Two hooks of a model tank's upper hull drop through openings in a fixed brace, and this sliding part must catch both by itself and free both when pushed 4 mm to the left. From the centreline, left negative, the openings span 41.5 to 48.5 mm on each side and are 10 mm long. The part hangs on two 4 mm guide studs at ±29.5 mm, in a gap of 2.2 mm under the brace. An M3 screw at the centre joins it to the release rod, and a 4 mm return spring, 10.5 mm behind the axis, hooks into a hole at -13.25 mm and pulls to the right. The brace's flanges leave 18.6 mm of width, open to the rear from -20.5 to +17 mm. Each hook can pull up with 25 N. We need 3,000 a year, for dry use.

One flat plate can hold both hooks if both catching edges face the same way. The right edge is the plate's end at +44 mm, and the left one is the edge of a cut-out at -46 mm. Each reaches 2.5 mm under its opening and clears it by 1.5 mm after the 4 mm stroke.

The plate is 2 mm DC01, 15 mm wide, which leaves 0.2 mm of play in the gap. A pull on the hooks presses it against the brace, so only the 2.5 mm lips bend. Slots 8 mm long on the 4 mm studs guide the plate and stop it at both ends.

Ramps at 45°, milled 1.6 mm deep into the lips, let the hooks push the plate aside as they come down. The outline, with the spring's ear and a 3.4 mm hole for the rod's screw, is laser-cut. The finished plate is zinc plated.

The part in build123d (millimetres):

```python
"""Latch plate. Both its edges reach under the brace's slots from the left. The upper hull's hooks push it aside by the ramps and catch under it."""

from build123d import *

LEFT, RIGHT = -1, 1
SIDES = {"left": LEFT, "right": RIGHT}
BRACE_SLOT = (45, 10, 7)
LATCH_SCREW_Y = 29.5
LATCH_W, LATCH_T, LATCH_TAIL, LATCH_BITE, LATCH_TRAVEL, LATCH_RAMP = 15, 2, -53, 2.5, 4, (1.6, 4)  # the ramp: its depth and half its width
LATCH_EDGES = [side * BRACE_SLOT[0] - BRACE_SLOT[2] / 2 + LATCH_BITE for side in SIDES.values()]
GUIDE = (4, 2.2)
SPRING_X = 10.5
SPRING = (0.5, 4, 22)
SPRING_EAR = (4.5, 2)


def spring_ear(end):
    """The ear that takes one hook of the latch spring: the brace's at +y, the latch plate's at -y."""
    wide, eye = SPRING_EAR
    with BuildSketch() as ear:
        with Locations((SPRING_X, end * (SPRING[2] + wide) / 2)):
            Rectangle(wide, wide)
            Rectangle(wide, wide, align=(Align.MAX, Align.CENTER))
            Circle(eye / 2, mode=Mode.SUBTRACT)
    return ear.sketch


def latch_outline():
    with BuildSketch() as latch:
        with Locations((0, LATCH_TAIL)):
            RectangleRounded(LATCH_W, LATCH_EDGES[1] - LATCH_TAIL, 1.5, align=(Align.CENTER, Align.MIN))
        add(spring_ear(-1))
        with Locations((0, LATCH_EDGES[0])):
            Rectangle(BRACE_SLOT[1] + 0.6, BRACE_SLOT[2] - LATCH_BITE + LATCH_TRAVEL + 0.2, align=(Align.CENTER, Align.MIN), mode=Mode.SUBTRACT)
        with Locations(*[(0, side * LATCH_SCREW_Y + LATCH_TRAVEL / 2) for side in SIDES.values()]):
            SlotOverall(GUIDE[0] + LATCH_TRAVEL, GUIDE[0] + 0.2, rotation=90, mode=Mode.SUBTRACT)
        Circle(1.7, mode=Mode.SUBTRACT)
    return latch.sketch


RAMP_R, RAMP_PASSES = LATCH_RAMP[0] + 0.3, tuple(zip(LATCH_EDGES, (LATCH_RAMP[1], LATCH_W / 2 + 3)))

with BuildPart() as latch:
    extrude(latch_outline(), LATCH_T, dir=(0, 0, 1))
    for edge, reach in RAMP_PASSES:
        with BuildSketch(Plane.XY.offset(LATCH_T)):
            with Locations((0, edge + RAMP_R - LATCH_RAMP[0])):
                SlotCenterToCenter(2 * reach, 2 * RAMP_R)
        extrude(amount=0.1 - RAMP_R, taper=45, mode=Mode.SUBTRACT)

result = latch.part
```
